A robot arm's iron base stands on four feet, and each foot needs a pad between it and the 32 mm steel floor plate below.

Datum: the midpoint between the foot's two screws, on the pad's top face. The foot's machined face is 92 mm square. Its screws are M20, class 12.9, set 56.6 mm apart across the diagonal of the base, and they reach 27 mm below the top face.

In a hard stop the foot pulls upward with 54 kN. In normal work it presses down or, when it is behind the outstretched arm, pulls upward less hard. The plate is mild steel, and the joint to it is permanent. Coolant and dust get everywhere at floor level. Quantity: 1,600 a year.

The pad has to give two strong screws enough thread and pass their pull into the plate.

It is flame-cut from 31.75 mm S235, the same steel as the plate, so the two weld without special care. Two M20 threads go right through. The screws engage 27 mm of them, 1.35 times their diameter, ample for the 27 kN on each screw in a hard stop, and the tips stay clear of the plate. Tightening loads these threads far more: in S235 they begin to yield at about 160 kN, while a 12.9 screw at full torque pulls some 200 kN. The screws must therefore be tightened to no more than 125 kN, as if they were class 8.8.

At 190 × 296 mm the pad is much larger than the foot. This gives 962 mm of edge to weld, so 54 kN comes to 56 N per millimetre of seam on average. As the screws are off the middle, the corner nearest to them carries about 92 N per millimetre, which is still only 18 MPa in a seam with a 5 mm throat. The screw pair sits 36 mm off the middle of the long side and about 18 mm off the middle of the short one.

The corners have a radius of 6 mm. Drilling and tapping are done on the loose pad, and paint comes after welding.

The part in build123d (millimetres):

```python
"""Foot pad. The origin is the middle of its underside; the brief's datum, between the screws on the top face, is at (-17.6, 36, 31.75)."""

import math
from collections import namedtuple
from build123d import *

STOCK = 3
LEAD = 0.8
PITCH = {3: 0.5, 4: 0.7, 5: 0.8, 6: 1, 8: 1.25, 10: 1.5, 12: 1.75, 16: 2, 20: 2.5}
PLATE_T = 31.75
PAD_L, PAD_W, PAD_R, PAD_SHIFT = 296, 190, 374, 36
FOOT_BOLT = (272, 232)
GLAND = 1.6
GLAND_W = 2.8
Hole = namedtuple("Hole", "at d depth kind pitch", defaults=("drill", 0))  # at: its mouth; kind: drill, tooling, flat, ream, bore, dowel, tap, tap through
Seat = namedtuple("Seat", "at d inner height fit mouth bevel", defaults=(0, STOCK, None, 0, False))  # a milled ring; at: its floor, which a bevel slopes by 45 degrees; fit: bore or spigot
Flat = namedtuple("Flat", "at length width height radius", defaults=(STOCK, 10))  # a milled pad or pocket; at: its floor
Oval = namedtuple("Oval", "at straight radius")  # the middle line of a milled O-ring groove; at: its floor
Gland = namedtuple("Gland", "at bore width depth")  # a round, milled O-ring groove; at: its mouth


def level(z, way=1, x=0, y=0):
    return Plane((x, y, z), (1, 0, 0), (0, 0, way))


def mirrored(points):
    return [*points, *[(x, -y, *r) for x, y, *r in reversed(points)]]


def tapped(planes, size, depth, through=False):
    return [Hole(p, size, depth, "tap through" if through else "tap", PITCH[size]) for p in planes]


def outline(points):
    """A polygon of (x, y) or (x, y, corner radius)."""
    with BuildSketch() as sketch:
        Polygon(*[p[:2] for p in points], align=None)
        for x, y, *r in points:
            if r:
                fillet(sketch.vertices().sort_by_distance((x, y, 0))[0], r[0])
    return sketch.sketch


def oblong(x0, x1, y0, y1, *r):
    return outline([(x0, y0, *r), (x1, y0, *r), (x1, y1, *r), (x0, y1, *r)])


def raised(sketch, plane, height, draft=0, edge=0):
    """A sketch drawn out from a plane, with draft and a rounded far edge."""
    way = plane.z_dir * math.copysign(1, height)
    face = (plane * sketch).face()
    with BuildPart() as part:
        extrude(face if face.normal_at().dot(way) > 0 else -face, abs(height), taper=draft)
        if edge:
            fillet(part.faces().sort_by(Axis((0, 0, 0), way))[-1].edges(), edge)
    return part.part


def upright(sketch, z0, z1, draft=0, edge=0):
    return raised(sketch, level(z0), z1 - z0, draft, edge)


def spun(points, plane=Plane.XY):
    """A half section (r, z) revolved about the plane's z."""
    with BuildPart() as part:
        revolve(Plane.XZ * outline(points), Axis.Z)
    return part.part.moved(plane.location)


def barrel(r, z0, z1, plane=Plane.XY, bore=0):
    return spun([(bore, z0), (r, z0), (r, z1), (bore, z1)], plane)


def tap_drill(hole):
    """Diameter and full depth of the hole before tapping, or before reaming for a dowel."""
    if hole.kind == "dowel":
        return hole.d - 0.1, hole.depth + 1
    return round(hole.d - hole.pitch + 0.01, 1), hole.depth + (2 * hole.pitch if hole.kind == "tap" else 0)


def cutter(cut):
    """The room that a hole, seat, flat, gland or oval takes out."""
    if isinstance(cut, Gland):
        return barrel(cut.bore / 2 + cut.width, -cut.depth, 0.5, cut.at, cut.bore / 2)
    if isinstance(cut, Flat):
        return raised(oblong(-cut.length / 2, cut.length / 2, -cut.width / 2, cut.width / 2, cut.radius), cut.at, cut.height + 0.5)
    if isinstance(cut, Oval):
        with BuildPart() as channel:
            with BuildSketch(cut.at):
                SlotCenterToCenter(cut.straight, 2 * cut.radius + GLAND_W)
                SlotCenterToCenter(cut.straight, 2 * cut.radius - GLAND_W, mode=Mode.SUBTRACT)
            extrude(amount=GLAND + 0.5)
        return channel.part
    r = cut.d / 2
    if isinstance(cut, Seat):
        i, top, m = cut.inner / 2, cut.height + 0.5, cut.mouth
        wall = [(r, m - LEAD), (r + LEAD, m), (r, m)] if m and cut.fit == "bore" else []
        core = [(i, m), (i - LEAD, m), (i, m - LEAD)] if m and cut.fit == "spigot" else []
        return spun([(i, 0), (r, (i - r) * cut.bevel), *wall, (r, top), (i, top), *core], cut.at)
    if cut.kind in ("tap", "dowel"):
        d, depth = tap_drill(cut)
        return spun([(0, 0), (r, 0), (r, -cut.depth), (d / 2, -cut.depth), (d / 2, -depth), (0, -depth - 0.3 * d)], cut.at)
    return spun([(0, 0), (r, 0), (r, -cut.depth), (0, -cut.depth - (0.3 * cut.d if cut.kind in ("drill", "tooling") else 0))], cut.at)


FOOT_PAD_CUTS = tapped([level(PLATE_T, 1, sum(FOOT_BOLT) / 2**0.5 - PAD_R, PAD_SHIFT + s * (FOOT_BOLT[0] - FOOT_BOLT[1]) / 2**0.5) for s in (1, -1)], 20, PLATE_T, True)
FOOT_PAD = mirrored([(PAD_W / 2, PAD_L / 2, 6), (-PAD_W / 2, PAD_L / 2, 6)])
blank = upright(outline(FOOT_PAD), 0, PLATE_T)
cuts = FOOT_PAD_CUTS

with BuildPart() as part:
    add(blank)
    for cut in cuts:
        if not isinstance(cut, Hole):
            add(cutter(cut), mode=Mode.SUBTRACT)
    for flat in (True, False):
        if holes := [cutter(c) for c in cuts if isinstance(c, Hole) and (c.kind == "flat") == flat]:
            add(holes, mode=Mode.SUBTRACT)

result = part.part
```
